Two steering motors rise through the cabinet floor of a mobile paint sprayer, and splash from the wheels must not follow them in. Please close the gap.

Datum is the motor's vertical axis and the floor's top face. The motor is 60 mm square there, with 6 mm corner radii, and moves up and down 15 mm either way with the wheel's suspension. It doesn't turn. The floor opening is 68 mm square and concentric with it. On one side the end wall of a drip tray, 20 mm high, stands on the floor 33.5 mm from the axis. The other three sides are free.

The seal must follow the motor's travel without loading the suspension. It goes on from above, before the tray. We build 200 motor positions of this kind a year.

The motor slides through the seal, so the seal has to be soft and grip only lightly. I use a flat foam collar 6 mm thick, glued to the floor and, on the fourth side, to the tray's wall. Its opening is 57 mm square, which presses 1.5 mm against each side of the motor.

On the three free sides the foam is 16 mm wide. It reaches 44.5 mm from the axis and so has 10.5 mm of floor to stick to beyond the opening. On the fourth side the tray's wall leaves room for only 5 mm. There the foam ends at 33.5 mm and lies against the wall. But the floor opening reaches 34 mm, so this strip has no floor under it to stick to. Left loose, the motor could drag it down into the gap and let splash in. So I glue it to the tray's wall: before the tray is lowered, spread flexible sealant 0.5 mm thick on the wall's lowest 6 mm, along the foam's whole 89 mm edge. Until the wall stands behind it, the motor pushes this strip up to 1.5 mm out, into the wall's path. So hold the strip back against the motor with a steel rule 0.5 mm thick while the tray goes down. Squeeze the foam to 2 mm: with the rule it then takes 2.5 of the 3.5 mm between motor and wall, and the wet sealant passes the rule with 0.5 mm to spare. Then draw the rule out upward, and the foam springs into the sealant. Leave the suspension at rest until the sealant has cured.

The opening's corners have a 4 mm radius, a little tighter than the motor's 6 mm. The collar is laser-cut from sheet, so the uneven outline needs no tool.

CAD program (build123d, mm):

```python
"""Motor collar."""

from functools import cache
from build123d import *

SEAL_T = 6
TRACK_Y = 340
MODULE = 3
RING_TEETH = 76
PINION_TEETH = 19
PINION_Y = MODULE * (RING_TEETH + PINION_TEETH) / 2
STEER_W = 60
COLLAR_W = 16
COLLAR_GRIP = 1.5
DRIP_TRAY = (250, 328, 20)
CUT = Mode.SUBTRACT


def about(middle, size):
    return middle - size / 2, middle + size / 2


def outline(points, r=0, plane=Plane.XY):
    """A polygon with rounded corners; a third number in a point is that corner's own radius."""
    face = Face(Wire.make_polygon([p[:2] for p in points]))
    for point in points:
        if radius := point[2] if len(point) > 2 else r:
            face = face.fillet_2d(radius, [face.vertices().sort_by_distance((*point[:2], 0))[0]])
    return plane * (face if face.normal_at().Z > 0 else -face)


def rectangle(u, v, r=0, plane=Plane.XY):
    return outline([(u[0], v[0]), (u[1], v[0]), (u[1], v[1]), (u[0], v[1])], r, plane)


@cache
def make_motor_collar():
    """Shuts the floor round a rear steering motor, which slides in it with the suspension; its narrow side has no floor under it and is glued to the drip tray's wall."""
    inside = about(0, STEER_W - 2 * COLLAR_GRIP)
    reach = inside[1] + COLLAR_W
    with BuildPart() as collar:
        with BuildSketch():
            add(rectangle((-reach, reach), (-reach, TRACK_Y - PINION_Y - DRIP_TRAY[1] / 2)))
            add(rectangle(inside, inside, 4), mode=CUT)
        extrude(amount=SEAL_T)
    return collar.part


result = make_motor_collar()
```
